Two 6 kg touchscreens stand back to back on a robot's column, one ahead of two upright profiles and one behind them. On each profile one bracket holds the lower edge region of both screens, and of the plastic shells round them.

Datum: a 4 mm dowel in the profile's outer face; x outward, y fore and aft, z up, in mm.

- Profile: 60 wide in y, with M5 slot nuts at y = 15, z = 50 and y = -15, z = -50.
- Screens' front planes: 102 ahead and 102 behind at z = 0, each leaning inward by 4.2 degrees toward the top. The glass itself lies 1 behind its plane.
- Screens' sides: at x = -0.5, with M4 threads 15 behind the plane, 50 above and below.
- Shells: 3.05 thick, directly behind each plane. M3 screws enter from outside at x = 10, 70 above and below.
- Cover panels over screens and shells: their magnets, 8 across, reach through holes in the shells at x = 10, at mid-height and 85 above and below. They hold on the bracket, so its sheet must be magnetic.
- People lean on the screens: 50 N for each bracket.
- 2,000 a year.

The screens' sides and the profile's outer face are nearly in one plane, so a single flat web can touch all three. I fold a channel from 2 mm S235. The web lies on the profile and reaches forward and back to both screens, and a flange turns outward at each end for the shells.

Each flange lies 3.05 mm behind its screen's plane, so the shell it carries ends flush with that plane. It reaches to x = 16, enough for pressed-in M3 nuts at x = 10. The bracket is 190 mm long because the outer magnets are 170 mm apart and 8 mm across, which leaves 6 mm of steel past each. Both flanges follow the 4.2 degree lean, so the web is a trapezium.

The web stands 0.5 mm off the screens. That lets them slide in, and the thin sheet springs over when the screws are tightened. A push on a screen runs in the web's own plane, where it is stiff.

A 4.2 mm hole over the dowel sets the height, so the slot nuts only clamp.

The part in build123d (millimetres):

```python
"""Lower screen bracket, in the robot's coordinates: x across, y rearward, z up from the floor. The brief's datum lies at (178, 0, 700)."""

import math
from build123d import *

SCREEN_Y, SCREEN_Z, SCREEN_TILT = 87, 900, 4.2
GRILLE_V = -368
LEDGE_X, LEDGE_V, LEDGE_T = 188, (-270, -130, 130, 270), 3.05  # the formed sheet runs a little thick there
PILLAR_DOWEL = (4, 6)
LIGHT = 2
PILLAR = (30, 60)
PILLAR_X = 163
BRACKET_V, BRACKET_L, BRACKET_EDGE, BRACKET_NUTS, DISPLAY_HOLES = (-200, 200), 190, 194, 50, (15, 50)
PANEL_BRACKET_NUTS = 20
DISPLAY = (355, 622, 24)
CLEAR = {3: 3.4, 4: 4.5, 5: 5.5, 6: 6.6, 8: 9}  # ISO 273 clearance holes
CLINCH = {3: (4.2, 6.3, 1.5), 4: (5.4, 7.9, 2), 5: (6.4, 8.7, 2)}  # self-clinching nuts: hole, body, height
SIDES = (1, -1)
HIGH = (Align.CENTER, Align.CENTER, Align.MAX)
FACE = Plane((0, -SCREEN_Y, SCREEN_Z), (1, 0, 0), Vector(0, -1, 0).rotate(Axis.X, -SCREEN_TILT))  # the front screen's plane: u across, v up


def holes(places, d, depth=12):
    """Holes into the faces that the places look out of."""
    with Locations(*places), Locations((0, 0, 0.5)):
        Cylinder(d / 2, depth + 0.5, align=HIGH, mode=Mode.SUBTRACT)


def at(sites, places):
    return [site * place for site in sites for place in places]


def strip(points, t, r):
    """The section of a sheet bent along its middle line, with inside radius r."""
    line = [Vector(point) for point in points]
    normals = [Vector(0, 0, 1).cross(b - a).normalized() for a, b in zip(line, line[1:])]
    mitres = [(m + n) * (t / 2 / (1 + m.dot(n))) for m, n in zip(normals[:1] + normals, normals + normals[-1:])]
    with BuildSketch() as section:
        Polygon(*[p - m for p, m in zip(line, mitres)], *[p + m for p, m in zip(line, mitres)][::-1], align=None)
        for point, mitre, before, after in zip(line[1:], mitres[1:], normals, normals[1:]):
            inward = math.copysign(1, before.cross(after).Z)
            for side, radius in ((inward, r), (-inward, r + t)):
                fillet(section.vertices().sort_by_distance(point + mitre * side)[0], radius)
    return section.sketch


LEDGE_SCREWS = [FACE.location * Pos(side * LEDGE_X, v) for v in LEDGE_V for side in SIDES]
PILLAR_OUT = PILLAR_X + PILLAR[0] / 2
SLOT_Y = PILLAR[1] / 4
OUTWARD = Rot(0, 90, 0)
BRACKET_Z = [SCREEN_Z + v for v in (*BRACKET_V, GRILLE_V)]  # the lower and upper screen brackets and the panel bracket, each on a dowel
BRACKET_SEATS = [[Pos(PILLAR_OUT, side * SLOT_Y, z + side * pitch) * OUTWARD for side in SIDES] for z, pitch in zip(BRACKET_Z, (BRACKET_NUTS, BRACKET_NUTS, PANEL_BRACKET_NUTS))]
BRACKET_DOWELS = [Pos(PILLAR_OUT, 0, z) * OUTWARD for z in BRACKET_Z]
DISPLAY_SCREWS = [Pos(side * (PILLAR_OUT + LIGHT), v + step * DISPLAY_HOLES[1], -DISPLAY_HOLES[0]) * Rot(0, 90 * side, 0) for v in BRACKET_V for step in SIDES for side in SIDES]


def pillar_channel(level, v, length, depth, w, edge, cuts):
    """A channel on the pillar's outer face, with a flange at w below each screen's plane. cuts: holes in its front half."""
    web = PILLAR_OUT + LIGHT / 2
    across = Plane(FACE.location * Pos(0, v) * Rot(90, 0, 0))
    ends = [FACE.from_local_coords((0, v + side * length / 2, -depth)) for side in SIDES]
    with BuildPart() as bracket:
        extrude(across * strip([(web, -depth), (web, -w - LIGHT / 2), (edge, -w - LIGHT / 2)], LIGHT, LIGHT), amount=length / 2, both=True)
        for places, d in cuts:
            holes(places, d, w + LIGHT)
        mirror(about=Plane.XZ)
        with BuildSketch(Plane.YZ.offset(PILLAR_OUT)):
            Polygon(*[(end.Y, end.Z) for end in ends], *[(-end.Y, end.Z) for end in ends[::-1]], align=None)
        extrude(amount=LIGHT)
        holes(at(BRACKET_SEATS[level], [Pos(0, 0, LIGHT)]), CLEAR[5])
        holes([BRACKET_DOWELS[level] * Pos(0, 0, LIGHT)], PILLAR_DOWEL[0] + 0.2)
    return bracket.part


level = 0

result = pillar_channel(level, BRACKET_V[level], BRACKET_L, DISPLAY[2], LEDGE_T, BRACKET_EDGE, [(at([FACE.location], DISPLAY_SCREWS), CLEAR[4]), (LEDGE_SCREWS, CLINCH[3][0])])
```
